- One sheet of a linear motor's moving core. 72 of them make a stack 36 mm wide.
- Datum: middle of the core, at the tips of its teeth; z upward.
- Below: magnets at 12 mm pole pitch. The motor has nine coils over twelve poles.
- Coils: each sits round a tooth, and with its insulation takes 4.3 mm on each side and 16 mm of height.
- Above, at z 28: a flat back plate.
- Three steel keys, 10 × 4, at x 0 and ±32, their tops at z 26, hold the core up by screws from above. The magnets pull it down with about 900 N.
- Two M3 tie rods at x ±64, z 22.5.
- The field alternates at up to 125 Hz.
- 43,200 a year.

At 43,200 a year a compound die pays, and each stroke gives a whole sheet. The steel is M400-50A, 0.5 mm thick, for low loss at 125 Hz. An insulating phosphate coat keeps eddy currents from crossing the stack.

Nine teeth over twelve poles puts the teeth at 12 × 12/9 = 16 mm. Two coil sides take 8.6 of that, so a tooth can be 7.4 wide at most. It is 6.6, which leaves 0.8 between coils. At 17 high the teeth clear the 16 of coil and insulation, and the yoke above them is 11.

The key slots open upward through a 5 mm mouth. Their lips are 2 thick and carry the pull easily: 900/(6 × 36 × 2) = 2.1 MPa in shear. The slots sit over teeth, where flux parts to both sides; the 4 mm of yoke below exceeds half a tooth. The Ø3.2 rod holes leave 3.9 above and below.

The model, in build123d:

```python
"""Lamination, drawn lying flat: y is the height above the tips of the teeth, the brief's z, and the thickness runs along z."""

from build123d import *

TEETH, TOOTH_PITCH, TOOTH_W, TOOTH_H = 9, 16, 6.6, 17
CORE_L = 141
CORE_H = 28
CORE_R = 0.4
SHEET_T = 0.5
TOOTH_X = [(k - TEETH // 2) * TOOTH_PITCH for k in range(TEETH)]
TIE_X = 64
TIE_Z = 22.5
TIE_D = 3.2
KEY_X = (-32, 0, 32)
KEY_W = 10
KEY_LIP, KEY_MOUTH, KEY_ROOM, KEY_PLAY = 2, 5, 5, 0.2
SIDES = (-1, 1)
HANGING = (Align.CENTER, Align.CENTER, Align.MAX)


def bore(d, depth):
    Cylinder(d / 2, depth, align=HANGING, mode=Mode.SUBTRACT)


def mirrored(half):
    """A whole outline from its right half; corners are (u, v) or (u, v, radius)."""
    return [*half, *[(-u, *rest) for u, *rest in reversed(half)]]


def outline(corners, plane=Plane.XY):
    """A face through the corners, rounded where a corner has a radius."""
    with BuildSketch(plane) as face:
        with BuildLine():
            Polyline([c[:2] for c in corners], close=True)
        make_face()
        for radius in {c[2] for c in corners if len(c) > 2}:
            spots = [Vector(*c[:2]) for c in corners if c[2:] == (radius,)]
            fillet([v for v in face.vertices() if any((Vector(v) - s).length < 1e-6 for s in spots)], radius)
    return face.sketch


def lamination_outline(key_slots=True):
    corners = [(-CORE_L / 2, TOOTH_H, CORE_R)]
    for x in TOOTH_X:
        a, b = x - TOOTH_W / 2, x + TOOTH_W / 2
        corners += [(a, TOOTH_H), (a, 0, CORE_R), (b, 0, CORE_R), (b, TOOTH_H)]
    corners += [(CORE_L / 2, TOOTH_H, CORE_R), (CORE_L / 2, CORE_H, CORE_R)]
    lip, room = CORE_H - KEY_LIP, (KEY_W + KEY_PLAY) / 2
    for x in reversed(KEY_X if key_slots else ()):
        corners += [(x + u, *rest) for u, *rest in mirrored([(KEY_MOUTH / 2, CORE_H), (KEY_MOUTH / 2, lip), (room, lip), (room, lip - KEY_ROOM, CORE_R)])]
    return corners + [(-CORE_L / 2, CORE_H, CORE_R)]


with BuildPart() as sheet:
    extrude(outline(lamination_outline()), amount=SHEET_T)
    with Locations([(side * TIE_X, TIE_Z, SHEET_T) for side in SIDES]):
        bore(TIE_D, SHEET_T)

result = sheet.part
```
